Where the handwheel shaft of a wood moulder leaves the cabinet, this part carries its outer bearing, a 6203 of 40 x 12 mm whose front face lies 3 mm outside the 3 mm sheet wall. The wall has a 57 mm opening and four 13 mm holes for M8 bolts on an 80 mm circle, because the bearing has to be set up to 2.5 mm each way to where the shaft runs free; two bushes further in already fix the shaft lengthwise. A 23 mm spacer turns in front of the bearing, the wheel's hub begins 13 mm before the wall, and 50 N at the crank, 123 mm before the bearing with the next support 202 mm behind it, loads it with 80 N amid chips; make 1,200 a year.

The shaft is already guided by its inner bushes, and a sheet wall can't be relied on to line up with them. So the bearing sits in a flanged ring that is shifted on the wall and then bolted.

- **Spigot:** 52 mm in the 57 mm opening gives the 2.5 mm of setting each way, and leaves a 6 mm wall round the bearing.
- **Flange:** 100 mm in diameter and 8 mm thick. Even when shifted fully it still covers the 13 mm bolt holes, whose outer edges lie 46.5 mm from the centre.
- **Seat:** 40 mm bore, 17 mm deep for a 12 mm bearing. With 2 mm free in front, the outer ring can slide and doesn't fight the bushes.
- **Front lip:** 3 mm thick with a 28 mm hole, it shields most of the bearing from chips and clears the spacer by 2.5 mm all round.

All but the bolt holes is round, so it is turned from free-cutting steel, with spigot and seat in one chucking, and blackened.

The part in build123d (millimetres):

```python
"""Shaft housing.

Origin: in the middle of the flange's outer face, z into the cabinet; the wall's outer face lies at z = 8.
CAB_FRONT (the wall's outer face) and SHAFT_BEARING_Y (the bearing's front face) are places along the shaft in the whole machine.
"""

import math
from build123d import *

UP = (0, 0, 1)
RIGHT = (1, 0, 0)
BACK = (0, 1, 0)
FRONT = (0, -1, 0)
CUT = Mode.SUBTRACT
CLEARANCE = {4: 4.5, 5: 5.5, 6: 6.6, 8: 9, 10: 11, 12: 13.5}  # ISO 273 holes
CAB_FRONT = -237
SHAFT_FLANGE, SHAFT_FLANGE_T, SHAFT_CIRCLE, SHAFT_SPIGOT, SHAFT_HOUSING_L, SHAFT_PASSAGE, SHAFT_FLOAT = 100, 8, 80, 52, 20, 28, 2
SHAFT_BEARING = (17, 40, 12)
SHAFT_BEARING_Y = -240


def polar(r, angle, centre=(0, 0)):
    return (centre[0] + r * math.cos(math.radians(angle)), centre[1] + r * math.sin(math.radians(angle)))


def circle_of(d, centre=(0, 0)):
    """Four screw places on a circle."""
    return [polar(d / 2, 45 + 90 * k, centre) for k in range(4)]


def facing(place, way):
    """The plane through a place that looks one way. Looking FRONT its axes are x and z; looking RIGHT, y and z."""
    return Plane(origin=place, x_dir=BACK if way[0] else RIGHT, z_dir=way)


def sketch(plane, outline):
    """A face through corners (u, v), or (u, v, radius)."""
    with BuildSketch(plane) as face:
        Polygon(*[p[:2] for p in outline], align=None)
        for u, v, r in (p for p in outline if len(p) == 3 and p[2]):
            fillet(face.vertices().sort_by_distance((u, v, 0))[0], r)
    return face.sketch


def rods(d, places, way, length, mode=Mode.ADD):
    with Locations(*[Plane(origin=p, z_dir=way) for p in places]):
        Cylinder(d / 2, length, align=(Align.CENTER, Align.CENTER, Align.MIN), mode=mode)


def drill(d, places, way, depth):
    rods(d, places, way, depth, CUT)


def lathe(profile, mode=Mode.ADD, centre=(0, 0)):
    """A half section (r, z) turned about z."""
    revolve(sketch(facing((*centre, 0), FRONT), profile), Axis((*centre, 0), UP), mode=mode)


flange, spigot, seat, passage = (d / 2 for d in (SHAFT_FLANGE, SHAFT_SPIGOT, SHAFT_BEARING[1], SHAFT_PASSAGE))
t, end, shoulder = SHAFT_FLANGE_T, SHAFT_HOUSING_L, SHAFT_BEARING_Y - CAB_FRONT + SHAFT_FLANGE_T - SHAFT_FLOAT
with BuildPart() as housing:
    lathe([(passage, 0), (flange - 1, 0), (flange, 1), (flange, t), (spigot, t), (spigot, end - 1), (spigot - 1, end),
           (seat + 0.5, end), (seat, end - 0.5), (seat, shoulder), (passage, shoulder)])  # the 6203 floats; the two bushes further in locate the shaft
    drill(CLEARANCE[8], circle_of(SHAFT_CIRCLE), UP, t)

result = housing.part
```
